- Inside a vacuum gate valve, this part halts the sliding disc, so that ramps can then lift it 1.5 mm onto its seat.
- Datum: the bore's axis and the sealing face. The disc is 7 mm thick and slides 1.5 mm below the sealing face. Its straight front edge, 98 mm wide, must halt 83 mm from the axis.
- The body is 304L. Its end wall stands 85 mm from the axis and is flat over 113 mm. The body's two halves are welded together at a joint 13 mm below the sealing face, after this part is in.
- Load: seal and air press the disc back with up to 3,840 N on 6° ramps, so 3,840 × tan 6° = 400 N reaches the stop.
- The 304L disc rubs 1.5 mm up the stop at each closing, without grease, in high vacuum. Bake-out is at 120 °C.
- 40 a year.

The disc has to halt at the same place every time and then slide up the stop without grease. Soft stainless steel rubbing on the same steel would gall. The stop is specified in 17-4PH, laser-cut, welded into the open half of the body, and hardened with the finished body at 480 °C. That is no cure: in handbook tests, dry 17-4PH galls on 304 at about 14 MPa, just as 304 does on itself. The mean pressure here is only 2.4 MPa, but an edge that bears first, and clean metal in vacuum, can use up that margin. Before the stop is made, its steel must change to Nitronic 60 (UNS S21800), which bears over 340 MPa on 304 in the same tests, can be welded to 304L and needs no hardening.

- **Thickness 2 mm.** This fills the space between the end wall at 85 and the disc's edge at 83. The wall backs the stop, which is only squeezed: 400 / (24 × 7) = 2.4 MPa.
- **Height 9 mm.** It reaches from the level of the sealing face to 0.5 mm below the lowered disc, whose underside is 8.5 mm down. The disc therefore bears over its full thickness throughout the lift.
- **Clear of the joint.** The stop ends 4 mm short of the joint between the halves.
- **Width 24 mm.** This lies well within the straight part of the disc's edge.

Electropolishing follows the welding.

CAD program (FreeCAD, mm):

```python
"""Disc stop. x = 0 on the bore's axis; z = 0 on the joint between the body's halves, with the sealing face at z = 13."""

import FreeCAD as App
import Part
from FreeCAD import Vector

GATE_ROOM = 13
DISC_STOP_T = 2
GATE_DISC_W = 166
STOP_W = 24
STOP_Z = 4

result = Part.makeBox(
    DISC_STOP_T,
    STOP_W,
    GATE_ROOM - STOP_Z,
    Vector(-GATE_DISC_W / 2 - DISC_STOP_T, -STOP_W / 2, STOP_Z),
)
Part.show(result)
```
